This part cuts the furrow for one seed row and shelters the seed until it lands; twenty are needed a year. From the upper of two M6 clamping bolts, one 30 mm above the other, the soil surface lies 85 mm below, the mounting plate's face is 17 mm beside the seed line, and a seed tube, 22 mm across, comes down ahead, leaning from 75 mm ahead where it starts to 66 mm where it ends: it starts 11 mm off the seed line on the side away from the plate, reaches the line 10 mm below the bolt, and ends 46 mm below. Depth must be adjustable from 25 to 40 mm at the bolts, spacers may be put between, and the soil drags with 75 N while a stone can push 280 N sideways on the front.

I fold a shoe from one 3 mm stainless sheet: two wings, 34 mm apart outside, joined in a closed nose. The fold makes the cutting edge, so there is no weld in the soil. Each side of the nose opens at 20°, and the edge slopes back 25° towards the sole, which presses straw down instead of gathering it.

The wings leave 28 mm inside, enough for the 22 mm tube. Higher up the tube stands off the line and would hit a wing, so both wings are notched there. The notch is deep enough to clear the tube when the shoe is at its highest.

In its normal setting the sole is 34 mm deep. Slots 6.6 mm wide let it drop 11 mm or rise 15 mm: 19 to 45 mm.

Spacers clamp both wings, so they share the side load. The wings are set first and the nose is folded last. 304 wears sooner than hardened steel, and I accept that for a part held by two bolts.

The part in build123d (millimetres):

```python
"""Opener. A shoe folded along its raked nose, which is closed down to the sole and parts the soil. Slots in both wings set the sowing depth. It is drawn lying on the wing that meets the mounting plate: x runs to the rear, y up and z away from the plate, and in the normal setting the upper bolt is at x 405, y -158."""

from math import cos, radians, sin
from build123d import *

SHOE_T, SHOE_HALF, SHOE_NOSE, SHOE_RAKE, SHOE_WEDGE, SHOE_V = 3, 17, (281, -205), 25, 20, (-277, -154)
SHOE_DEEPER, SHOE_SHALLOWER = 11, 15  # how far the opener slides in its slots
SHOE_BOLT_U, SHOE_BOLT_V, SHOE_NOTCH_U, SHOE_NOTCH_V = 405, (-158, -188), (319, 360), -186
Z = Vector(0, 0, 1)
CUT = Mode.SUBTRACT


def outline(*corners):
    """A polygon; a third number rounds that corner."""
    with BuildSketch() as shape:
        Polygon(*[c[:2] for c in corners], align=None)
        for x, y, *radius in corners:
            if radius:
                fillet(shape.vertices().sort_by_distance((x, y, 0))[0], radius[0])
    return shape.sketch


def bend(edge, width, sheet, radius, angle):
    """A bend in sheet, and the plane of the flat after it. edge: on the sheet's underside, x out of the flat; a positive angle folds up."""
    line = Axis(edge.from_local_coords((0, 0, sheet + radius if angle > 0 else -radius)), edge.y_dir * (-1 if angle > 0 else 1))
    corners = [edge.from_local_coords((0, y * width / 2, z * sheet)) for y, z in ((-1, 0), (1, 0), (1, 1), (-1, 1))]
    origin = line.position + (edge.origin - line.position).rotate(Axis((0, 0, 0), line.direction), abs(angle))
    x_dir, z_dir = (v.rotate(Axis((0, 0, 0), line.direction), abs(angle)) for v in (edge.x_dir, edge.z_dir))
    return Solid.revolve(Face(Wire.make_polygon(corners)), abs(angle), line), Plane(origin, x_dir, z_dir)


SHOE_BOLT_GAP = SHOE_BOLT_V[0] - SHOE_BOLT_V[1]

(low, high), radius, rake, wedge = SHOE_V, SHOE_T, radians(SHOE_RAKE), radians(SHOE_WEDGE)
outer, keel = radius + SHOE_T, Plane((*SHOE_NOSE, 0), (-cos(rake), -sin(rake), 0), Z)  # x out of the nose, y down along it
slant = (SHOE_HALF - outer) / sin(wedge)
knee = outer + slant * cos(wedge)
down_to = lambda v, behind: (SHOE_NOSE[1] - v + behind * sin(rake)) / cos(rake)
knee_top, knee_foot, nose_foot = down_to(high - 12, knee), down_to(low, knee - outer * sin(wedge)), down_to(low, outer * (1 - sin(wedge)))
knee_mid, knee_half = (knee_top + knee_foot) / 2, (knee_foot - knee_top) / 2
ends = [tuple(keel.from_local_coords((-knee, y, 0)))[:2] for y in (knee_top, knee_foot)]
ear, rear = SHOE_BOLT_V[0] + SHOE_DEEPER + 11, SHOE_BOLT_U + 13
crease, cheek = bend(keel.shift_origin(keel.from_local_coords((-knee, knee_mid, 0))), 2 * knee_half, SHOE_T, radius, SHOE_WEDGE)
fold, _ = bend(cheek.shift_origin(cheek.from_local_coords((slant, nose_foot / 2 - knee_mid, 0))), nose_foot, SHOE_T, radius, 180 - 2 * SHOE_WEDGE)
with BuildPart() as shoe:
    with BuildSketch():
        add(outline(ends[1], (SHOE_BOLT_U - 16, ends[1][1], 20), (rear, low + 46, 20), (rear, ear, 8), (SHOE_BOLT_U - 13, ear, 8), (SHOE_BOLT_U - 13, high, 4),
                    (SHOE_NOTCH_U[1], high, 4), (SHOE_NOTCH_U[1], SHOE_NOTCH_V, 8), (SHOE_NOTCH_U[0], SHOE_NOTCH_V, 8), (SHOE_NOTCH_U[0], high, 4), (ends[0][0] + 10, high, 4), ends[0]))
        with Locations((SHOE_BOLT_U, (sum(SHOE_BOLT_V) + SHOE_DEEPER - SHOE_SHALLOWER) / 2)):
            SlotCenterToCenter(SHOE_BOLT_GAP + SHOE_DEEPER + SHOE_SHALLOWER, 6.6, rotation=90, mode=CUT)
    extrude(amount=SHOE_T)
    add(crease)
    with BuildSketch(cheek):
        add(outline((0, -knee_half), (slant, -knee_mid), (slant, nose_foot - knee_mid), (0, knee_half)))
    extrude(amount=SHOE_T)
    mirror(about=Plane.XY.offset(SHOE_HALF))
    add(fold)

result = shoe.part
```
